Half the frame of a small walking toy dog, this piece meets its left counterpart at the middle plane and carries gears, motor, squeaker and two legs; links run 16.2 mm out from that plane and legs 19 to 22 mm out. In millimetres back/up from the crank axis, it holds five fixed 2 × 30 pins at 9.8/−2.6, −5.0/−8.8, 19.4/1.4, 9.0/11.8 and −6.1/15.9, a turning 1.5 shaft at 18.2/−9.2, a 5 mm crank hub at 0/0, legs with holes 4.85 wide at 0/−17 and 60/−17 (a 2.3 tapping screw enters each pivot from outside), 3 mm tail journals at 71/0 leaning 30°, a 9.6 squeaker boss at 17/40, the bark lever's spring, 5 across and lying lengthwise 2.9 out at height 28 with its front end at −16.1, two 3.2 battery-box pegs from below at 6.7/−21.5 and 56.5/−21.5, and a motor 21 across and 25 long, lying lengthwise at −9.2 with its front face at 32.2 and end bosses 6.2 across in front and 9.9 behind. Crank tooth loads reach 8 N; 200,000 are needed a year.

The gear centres must stay true, so I mould it in ABS, which shrinks little and evenly. The walls are 1 mm and the outer face lies 16 mm out, 0.2 mm inside the links.

The pins press into 1.97 mm seats and stop on a 1 mm floor, which sets them square. In the two longest bosses only the last 4 mm grips, so the pin slides most of the way. Two seats are just 1.8 mm deep; those pins rely on the other half for support. The turning shaft gets a 1.6 mm bore and the crank hub 5.1 mm.

Each leg runs on a 4.6 mm post with a 7 mm shoulder. The post is cored from inside, so the thick root doesn't sink, and has a 1.8 mm pilot for the screw.

Tail, squeaker and battery pegs sit in notches in the rim, which needs no slides. Two ribs cradle the motor by its end bosses. Two 2.4 mm pegs and three screw lugs align and close the halves.

CAD program (FreeCAD, mm):

```python
"""Right gearbox half.

X runs back, Y up and Z to the dog's left from the middle plane, so this half lies at negative Z. The crank axis is at X -27, Y 67.
"""

import math
import FreeCAD as App
import Part
from FreeCAD import Vector


def polar(origin, length, angle):
    return (origin[0] + length * math.cos(math.radians(angle)), origin[1] + length * math.sin(math.radians(angle)))


WALL = 1
RIB = 1.2
DRAFT = 1
SHUT_OFF = 3
PILOT_D = 1.8
BOSS_D = 5.4
BOSS_L = 7
MODULE = 0.5
MESH_PLAY = 0.05
PINION_SHIFT = 0.3
PINION_T = 10
WHEEL_T = 32
CRANK_T = 30
CAM_T = 48
WHEEL_W = 1.6
SHAFT_D = 2
SHAFT_L = 30
HUB_D = 4.4
SEAT_D, SEAT_L = 1.97, 4  # the fixed pins are pressed into the right half
CROWN_SHAFT_D = 1.5


def centres(teeth, play=MESH_PLAY):
    """Centre distance of a pinion and a wheel of so many teeth."""
    return MODULE * ((PINION_T + teeth) / 2 + PINION_SHIFT) + play


FRONT_HIP = (-27, 50)
REAR_HIP = (33, 50)
ROCKER = 17
CRANK = (FRONT_HIP[0], FRONT_HIP[1] + ROCKER)
SHIFT_ANGLE = -15
SHIFT = polar(CRANK, centres(CRANK_T, 0), SHIFT_ANGLE)
IDLER = polar(CRANK, centres(CRANK_T, 0), SHIFT_ANGLE - 2 * math.degrees(math.asin((MODULE * WHEEL_T + MESH_PLAY) / 2 / centres(CRANK_T, 0))))
CROWN = polar(SHIFT, centres(WHEEL_T), -38)
STACK = polar(CROWN, centres(WHEEL_T), 84)
CAM = polar(STACK, centres(CAM_T), 135)
CAM_WHEEL_X = -6.45
CAM_HUB_L = 3.5
REVERSE_X, REVERSE_ENGAGE = 0, 1.4
IDLER_X = REVERSE_X + REVERSE_ENGAGE - WHEEL_W
LEVER = polar(CAM, 15.6, 165)
LEVER_HUB_L = 10
PADDLE_AHEAD = 1.5
BELLOWS_Z = 107
BELLOWS_L = 19
BELLOWS_NECK_L = 3.5
BELLOWS_Y = LEVER[0] - PADDLE_AHEAD - 0.2
HOLDER_Y = BELLOWS_Y + BELLOWS_L + BELLOWS_NECK_L
HOLDER_BOSS_D = 9.6
BARK_SPRING_X, BARK_SPRING_Z = -2.9, 95
BARK_SPRING = (5, 0.4, 7, 18.5)  # outside, wire, coils, free length
MOTOR_L = 25
MOTOR_FRONT_BOSS = (6.2, 1.7)
MOTOR_REAR_BOSS = (9.9, 2.4)
MOTOR_Y = CROWN[0] + 14
TERMINAL_Z = 7.6
TERMINAL_BLOCK = (9, 3, 2.4)
BOX_HALF, BOX_FLOOR, BOX_BOSS_X, BOX_CORNER = 16, 45.5, 13.2, 2.5
TOWER_FRONT, TOWER_BACK, TOWER_TOP, MOTOR_ROOF = -44.2, HOLDER_Y + 2 * WALL + 0.2, 123.4, 70
TAIL_PIVOT, TAIL_TILT, TAIL_FORK, TAIL_JOURNAL_D = (44, 67), 30, 8.2, 3
TAIL_ROOT = polar(TAIL_PIVOT, 1.8, TAIL_TILT + 90)
TAIL_CORNERS = [polar(polar(TAIL_PIVOT, up * TAIL_FORK, TAIL_TILT + 90), out, TAIL_TILT) for up, out in ((-1, -5), (-1, 7), (1, 7), (1, -7))]
BOX_OUTLINE = ((-37, BOX_FLOOR), (39, BOX_FLOOR), *TAIL_CORNERS[:3], (TAIL_CORNERS[3][0] - 1.1, MOTOR_ROOF), (3.5, MOTOR_ROOF), (1.5, 75), (-3.5, 79.5), (-6.5, 88),
               (TOWER_BACK, 92.5), (TOWER_BACK, TOWER_TOP), (-37.8, TOWER_TOP), (-37.8, 104.5), (TOWER_FRONT, 101.5), (TOWER_FRONT, 88), (-42.8, 80), (-42.8, 53))
BOX_SCREWS = {(-45.4, 76): 0, (-25, TOWER_TOP + 2.6): -90, (28, MOTOR_ROOF + 2.6): -90}  # lugs, and the way to the wall
BOX_PEGS, PEG_D = {(8, MOTOR_ROOF + 2.2): -90, (-45, 67): 0}, 2.4
BOSSES = {STACK: BOX_BOSS_X, SHIFT: BOX_BOSS_X, CAM: CAM_HUB_L - CAM_WHEEL_X + 0.1,  # how far from the middle they end
          LEVER: LEVER_HUB_L / 2 + 0.1, IDLER: 0.1 - IDLER_X}
LEG_X = 19
LEG_T = 3
CRANK_HUB_D = 5
POST_D = 4.6
SHOULDER_D = 7
PLAY = 0.25
POST_END = LEG_X + LEG_T + 0.3
BAY_PEGS, BAY_PEG_D = (-20.3, 29.5), 3.2  # they set the box under the gearbox


def post(at, d, root, tip, draft=DRAFT):
    """A drafted boss or core pin along Z, d across at its tip."""
    length = abs(tip - root)
    base, way = Vector(*at, root), Vector(0, 0, tip - root)
    if draft:
        return Part.makeCone(d / 2 + length * math.tan(math.radians(draft)), d / 2, length, base, way)
    return Part.makeCylinder(d / 2, length, base, way)


def rod(start, angle, d, length):
    """A round bar that lies in the XY plane."""
    return Part.makeCylinder(d / 2, length, Vector(*start, 0), Vector(*polar((0, 0), 1, angle), 0))


def lead_in(at, d, mouth, way, size=0.3):
    """The chamfer at the mouth of a hole that runs on along Z, up (1) or down (-1)."""
    return post(at, d, mouth, mouth + way * size, 45)


def rounded(points, radius, inset=0, z=0):
    """Edges of a counterclockwise outline at height z, with its corners rounded and then drawn in by inset."""
    corners = []
    for before, at, after in zip(points[-1:] + points[:-1], points, points[1:] + points[:1]):
        corner = Vector(*at, z)
        way_in = (corner - Vector(*before, z)).normalize()
        way_out = (Vector(*after, z) - corner).normalize()
        n1, n2 = Vector(way_in.y, -way_in.x, 0), Vector(way_out.y, -way_out.x, 0)
        mitre = (n1 + n2) * (1 / (1 + n1.dot(n2)))
        bend = math.copysign(radius, way_in.cross(way_out).z) - inset if radius else 0  # negative in a hollow corner
        centre = corner - mitre * (inset + bend)
        corners.append([centre + n * bend for n in (n1, (n1 + n2).normalize(), n2)])
    edges = []
    for corner, following in zip(corners, corners[1:] + corners[:1]):
        if radius:
            edges.append(Part.Arc(*corner).toShape())
        edges.append(Part.LineSegment(corner[2], following[0]).toShape())
    return edges


def oblong(at, width, height):
    return [(at[0] + u * width / 2, at[1] + v * height / 2) for u, v in ((-1, -1), (1, -1), (1, 1), (-1, 1))]


def drafted(points, root, tip, draft=DRAFT, radius=0, inset=0):
    """The outline at height root, drawn along Z to tip and narrowing that way."""
    taper = abs(tip - root) * math.tan(math.radians(draft))
    low = rounded(points, radius, inset, root)
    high = rounded(points, radius, inset + taper, tip)
    faces = [Part.Face(Part.Wire(low)), Part.Face(Part.Wire(high))]
    for a, b in zip(low, high):
        a1, a2 = a.valueAt(a.FirstParameter), a.valueAt(a.LastParameter)
        b1, b2 = b.valueAt(b.FirstParameter), b.valueAt(b.LastParameter)
        if isinstance(a.Curve, Part.Circle):
            slant = Part.LineSegment(a1, b1).toShape()
            faces.append(slant.revolve(a.Curve.Center, a.Curve.Axis, math.degrees(a.LastParameter - a.FirstParameter)))
        else:
            faces.append(Part.Face(Part.makePolygon([a1, a2, b2, b1, a1])))
    skin = Part.makeCompound(faces)
    skin.sewShape()
    return Part.makeSolid(skin)


def notch_pin(start, angle, d, length):
    """A rod whose outer end leans, as the mould shuts on it."""
    end = Vector(*polar(start, length, angle), 0)
    outward = Vector(*polar((0, 0), 1, angle), math.tan(math.radians(2 * SHUT_OFF)))
    return rod(start, angle, d, length).cut(Part.makeCylinder(d, length, end, outward))


def gearbox_notches():
    """Openings in the rim: for the reed holder, the tail and its journals, the battery box's pegs, the leads, over and under the motor, and where no wall is needed."""
    axis_foot = polar(TAIL_PIVOT, TAIL_FORK + 1, TAIL_TILT - 90)
    return [notch_pin((TOWER_BACK - 2, BELLOWS_Z), 0, HOLDER_BOSS_D + 0.2, 3), rod(axis_foot, TAIL_TILT + 90, TAIL_JOURNAL_D + PLAY, 2 * TAIL_FORK + 2),
            notch_pin(polar(TAIL_ROOT, 4, TAIL_TILT), TAIL_TILT, 8.4, 4), *(notch_pin((y, BOX_FLOOR + 2), -90, BAY_PEG_D + 0.1, 3) for y in BAY_PEGS),
            drafted(oblong((38, BOX_FLOOR + 1.5), 9, 9), 0, 12, 3), drafted(oblong((MOTOR_Y + MOTOR_L / 2 - 1, BOX_FLOOR), 18, 5), 0, 11, 3),
            drafted(oblong((MOTOR_Y + MOTOR_L / 2 + 0.5, MOTOR_ROOF), 12, 5), 0, 11, 3),
            drafted(oblong((CROWN[0] + 1.5, BOX_FLOOR), 19, 5), 0, 12.5, 3), drafted(oblong((-37.5, 113.5), 4, 13), 0, 12.5, 3)]


def hip_core(hip):
    return post(hip, POST_D - 0.2, BOX_HALF - WALL - 0.1, BOX_HALF + 1.4)


inner, motor_z = BOX_HALF - WALL, CROWN[1]
half = drafted(BOX_OUTLINE, 0, BOX_HALF, radius=BOX_CORNER)
for places, d, height in ((BOX_SCREWS, BOSS_D, BOSS_L), (BOX_PEGS, PEG_D + 2 * WALL, 2.6)):
    for at, way in places.items():
        lug = drafted(oblong((1.5, 0), d + 3, d), 0, height, radius=d / 2 - 0.1)
        half = half.fuse(lug.rotated(Vector(0, 0, 0), Vector(0, 0, 1), way).translated(Vector(*at, 0)))
half = half.cut(drafted(BOX_OUTLINE, 0, inner, radius=BOX_CORNER, inset=WALL))
for y, foot in ((MOTOR_Y - 0.05 - RIB / 2, BOX_FLOOR), (MOTOR_Y + MOTOR_L + 0.05 + RIB / 2, REAR_HIP[1] + 2.5)):  # motor cradle
    half = half.fuse(drafted(oblong((y, (foot + MOTOR_ROOF) / 2), RIB, MOTOR_ROOF - foot - 1.4), inner + 0.2, 0, 0.5))
half = half.cut(rod((MOTOR_Y - 2, motor_z), 0, MOTOR_FRONT_BOSS[0] + 0.05, 3))
half = half.cut(rod((MOTOR_Y + MOTOR_L - 1, motor_z), 0, MOTOR_REAR_BOSS[0] + 0.05, 3))
half = half.cut(drafted(oblong((MOTOR_Y + MOTOR_L + 1, motor_z + TERMINAL_Z), 4, TERMINAL_BLOCK[1] + 0.3), 0, TERMINAL_BLOCK[0] / 2 + 0.1))
seat = TOWER_FRONT + WALL + 1.5  # the bark spring lies in a trough of the right half, which the left half's rib closes
half = half.fuse(drafted(oblong((seat, BARK_SPRING_Z), 4, RIB), inner + 0.2, -BARK_SPRING_X + BARK_SPRING[0] / 2 + 0.1, 0.5))
for way in (1, -1):
    half = half.fuse(drafted(oblong((seat, BARK_SPRING_Z + way * (BARK_SPRING[0] + RIB + 0.3) / 2), 4, RIB + 0.2), inner + 0.2, 0, 0.5))
floor = SHAFT_L / 2
for at, mouth in BOSSES.items():
    half = half.fuse(post(at, HUB_D + 0.2, inner + 0.2, mouth, 0.5))
    half = half.cut([post(at, SEAT_D, mouth, floor, 0), lead_in(at, SEAT_D, mouth, 1)])
    if floor - mouth > SEAT_L + 1:
        half = half.cut(post(at, SHAFT_D + 0.03, mouth, floor - SEAT_L, 0.5))
mouth, floor = BOX_BOSS_X, BOX_HALF  # through the right wall, an anvil backs the shaft
nose = 0.9  # the take-off pinion runs on a narrow land, inside its gate
half = half.fuse(post(CROWN, HUB_D + 0.2, inner + 0.2, mouth + nose, 0.5))
half = half.fuse(post(CROWN, HUB_D + 0.2 - 2 * nose, mouth + nose, mouth, 45))
half = half.cut([post(CROWN, CROWN_SHAFT_D + 0.1, mouth, floor, 0), lead_in(CROWN, CROWN_SHAFT_D + 0.1, mouth, 1)])
half = half.fuse(post(CRANK, CRANK_HUB_D + 2 * WALL, inner + 0.2, BOX_BOSS_X))
half = half.cut([post(CRANK, CRANK_HUB_D + 0.1, BOX_BOSS_X, BOX_HALF, 0), lead_in(CRANK, CRANK_HUB_D + 0.1, BOX_HALF, -1)])
for hip in (FRONT_HIP, REAR_HIP):  # leg posts
    half = half.fuse([post(hip, SHOULDER_D, BOX_HALF - 0.2, LEG_X - 0.2), post(hip, POST_D, LEG_X - 0.2, POST_END, 0.5)])
    half = half.cut([hip_core(hip), post(hip, PILOT_D, POST_END, BOX_HALF, 0.5)])
for at in BOX_SCREWS:
    half = half.cut(post(at, PILOT_D, BOSS_L, 0, 0.5))
for at in BOX_PEGS:
    half = half.fuse([post(at, PEG_D, 0, -1.9, 0), post(at, PEG_D - 0.6, -1.9, -2.2, 45)])
half = half.cut(gearbox_notches())
# windows that cool the motor and let the bark out
for points, radius in ((oblong((MOTOR_Y + MOTOR_L / 2 - 0.5, motor_z), 19, 17), 3),
                       (oblong((-24, BELLOWS_Z - 2), 21, 30), 4), (oblong((CROWN[0], BOX_FLOOR + 6), 22, 6), 2.5)):
    half = half.cut(Part.Face(Part.Wire(rounded(points, radius, z=inner))).extrude(Vector(0, 0, WALL)))

result = half.removeSplitter().mirror(Vector(0, 0, 0), Vector(0, 0, 1))
Part.show(result)
```
